Two operator screens hang on a swinging arm at a cabinet's side. Its fixed stub, a 25.4 mm square tube, needs a base on the cabinet wall.

Datum: the point where the stub's axis meets the wall.
- Behind the wall is a tapped steel backing with four M6 threads: 28 mm to each side, 17 and 69 mm below the axis.
- A gusset 8 mm thick supports the stub from below. It meets the base from 13 to 73 mm below the axis.
- Two stops, 8 mm thick, are welded on 30 mm to each side, from 2 mm above the axis upward.
- A cable grommet's rim begins 110 mm below the axis.
- Load: 195 N downward, 272 mm out from the base; this includes someone leaning on a screen.

Painted, indoors, 150 a year.

Stub, gusset and stops are all welded on, so a weldable flat plate is the natural base: S235, 4.76 mm thick, laser cut and powder coated with the bracket.

It is 76 mm wide, which leaves 6.7 mm of metal outside the screw holes. It reaches from 17 mm above the axis to 83 mm below. So the whole stub and gusset have metal behind their welds, the stops get 15 mm of it, and the grommet stays 27 mm clear.

The load tips the bracket with 195 x 0.272 = 53 N m about the plate's lower edge. The upper screws are 66 mm above that edge and share 53 / 0.066 = 800 N, or 400 N each, which M6 screws hold easily.

The four holes are 6.6 mm, so the threads in the backing can be found without force. The corners are rounded to R3.

The model, in CadQuery:

```python
"""Arm wall plate: x points out from the wall and z up; the stub's axis meets the wall at (0, 66, 583)."""

import cadquery as cq

PLATE_5 = 4.76
CORNER_R = 3
CLEAR = {3: 3.4, 4: 4.5, 5: 5.5, 6: 6.6, 8: 9, 10: 11}
PIVOT = (806, 66)
WALL_PLATE_W, WALL_PLATE_Z, WALL_SCREWS, WALL_SCREW_Z = 76, (500, 600), 56, (514, 566)
SIDES = (-1, 1)

WALL_HOLES = [(PIVOT[1] + s * WALL_SCREWS / 2, z) for s in SIDES for z in WALL_SCREW_Z]

plate = (
    cq.Workplane("YZ")
    .center(PIVOT[1], sum(WALL_PLATE_Z) / 2)
    .rect(WALL_PLATE_W, WALL_PLATE_Z[1] - WALL_PLATE_Z[0])
    .extrude(PLATE_5)
    .edges("|X")
    .fillet(CORNER_R)
)
screw_holes = cq.Workplane("YZ").pushPoints(WALL_HOLES).circle(CLEAR[6] / 2).extrude(PLATE_5)

result = plate.cut(screw_holes)
```
